Please design the stub that connects a suction hose to a small aluminium air box under a sewing machine's table.

Zero is the underside of the box. Its floor there is 6 mm thick, with a through bore of 45.1 mm. Nothing may stand up above the floor into the air channel. The hose comes from straight below. It has a 45 mm bore and a straight cuff 28 mm long, and the cuff's upper end sits 44 mm below zero. A worm-drive clip tightens it.

The stub carries the air flow and part of the hose's weight, about 5 N. Lint passes through all day, so the bore must be smooth. Annual need: 300, one for each machine.

A plain piece of tube does this job. I take stainless 304 tube of 45 mm outside diameter with a 1.5 mm wall. It fits the hose directly and, at its nominal size, slides into the 45.1 mm bore with 0.05 mm all round for adhesive. Bought tube can measure about 0.2 mm more and then does not go in, so the top 6 mm of such a piece is linished down to 45 mm outside. Stainless needs no coating, which lint could wear off.

The length adds up from the interfaces: 6 mm in the floor, 44 mm down to the hose and 28 mm under the cuff make 78 mm. The top then ends level with the floor, and the cuff is supported over its whole length when the clip squeezes it.

The glued joint has π x 45 x 6 = 848 mm², plenty for the 5 N of the hose. The 42 mm bore runs straight through with no step to catch lint. Each piece is sawn to length and deburred inside and outside at both ends, because a burr would catch lint and could cut the hose or a hand.

The part in CadQuery (millimetres):

```python
"""Suction port, drawn where it sits in the machine: the underside of the box, the brief's zero, is at z = 855, and the tube's axis at x = 650, y = -173."""

import cadquery as cq

TOP, TABLE_T = 875, 4
UNDER = TOP - TABLE_T
PORT = (650, -173)
DUCT = 45
PIPE_WALL = 1.5

result = (
    cq.Workplane("XY", origin=(*PORT, UNDER - 10))
    .circle(DUCT / 2)
    .circle(DUCT / 2 - PIPE_WALL)
    .extrude(-78)
)
```
